- Job: the level body of an ultra-high-vacuum chamber, joining two end flanges and four branches. Datum: its centre.
- End flanges, 6061-T6: sockets 156.6 mm in diameter, 3 deep, floors 131 from the centre. Their bore is 146, flared to 154.4 at the socket floor.
- Branches, 6061-T6, at mid-length, square to the axis, with ends cut to a 78 mm radius: three of 38.1 outside and 31.75 bore, at the top and both sides; one of 101.6 outside and 95.25 bore, at the bottom. Each must rest on this part and set its own reach.
- Joints are closed from the vacuum side, reached through the open ends, and leave no crevice there.
- Loads, with the bottom branch held: full vacuum; 400 N across a small branch, 175 from the centre; 200 N hung from an end flange, 250 from the centre.
- Bakes at 150 °C.
- 50 a year.

The flange bore and the branches' 78 mm saddles call for a tube 156 outside and 146 inside. I take seamless 6061-T6, which welds to its neighbours as like metal. It is sawn and faced to 262 mm, so both ends reach the socket floors.

Each end keeps a 0.8 mm land to seat on. From there a bevel 4 mm long runs to the bore and, with the flange's flare, forms a groove that the torch reaches from inside.

The four openings are milled radially, one at each quarter turn. They are 36.5 and 100 mm in diameter, 1.6 less than the branches. Every branch therefore rests on a 0.8 mm ledge, and the rest of its end wall lies open to the inside seam.

Vacuum hardly loads the 5 mm wall: 0.1 MPa x 78 / 5 = 1.6 MPa of hoop stress. The hand load bends it locally round the small openings, which is still to be tested.

CAD program (OpenSCAD, mm):

```openscad
// Main tube.

$fn = 192;

CF160_THICK = 22;
CF160_TUBE = 156;
CF160_WALL = 5;
CF160_SOCKET = 3;
CF100_TUBE = 101.6;
CF40_TUBE = 38.1;
LAND = 0.8;             // of a tube's end, on which it seats; the inside seam takes the rest of the wall
BEVEL = 4;              // length of the weld bevel in a tube's flange end
END_REACH = 150;        // chamber centre to the CF160 faces
PORT_ANGLES = [-90, 0, 90];     // about the main axis, from the top
PUMP_ANGLE = 180;
MAIN_R = CF160_TUBE / 2;
MAIN_BORE_R = MAIN_R - CF160_WALL;

// Root of the weld grooves at both ends of a tube.
function groove_r(tube) = tube / 2 - LAND;

// Floor of the tube socket. Flanges have their sealing face at z = 0, looking toward +z.
function seat_z(socket, thick) = socket - thick;

MAIN_END = END_REACH + seat_z(CF160_SOCKET, CF160_THICK);   // chamber centre to the tubes' ends

module main_wall() {
    rotate([-90, 0, 0])
        rotate_extrude()
            polygon([
                [MAIN_BORE_R, BEVEL - MAIN_END],
                [groove_r(CF160_TUBE), -MAIN_END],
                [MAIN_R, -MAIN_END],
                [MAIN_R, MAIN_END],
                [groove_r(CF160_TUBE), MAIN_END],
                [MAIN_BORE_R, MAIN_END - BEVEL]
            ]);
}

module port_cut(tube, angle) {
    rotate([0, angle, 0])
        cylinder(r = groove_r(tube), h = CF160_TUBE);
}

difference() {
    main_wall();
    for (angle = PORT_ANGLES)
        port_cut(CF40_TUBE, angle);
    port_cut(CF100_TUBE, PUMP_ANGLE);
}
```
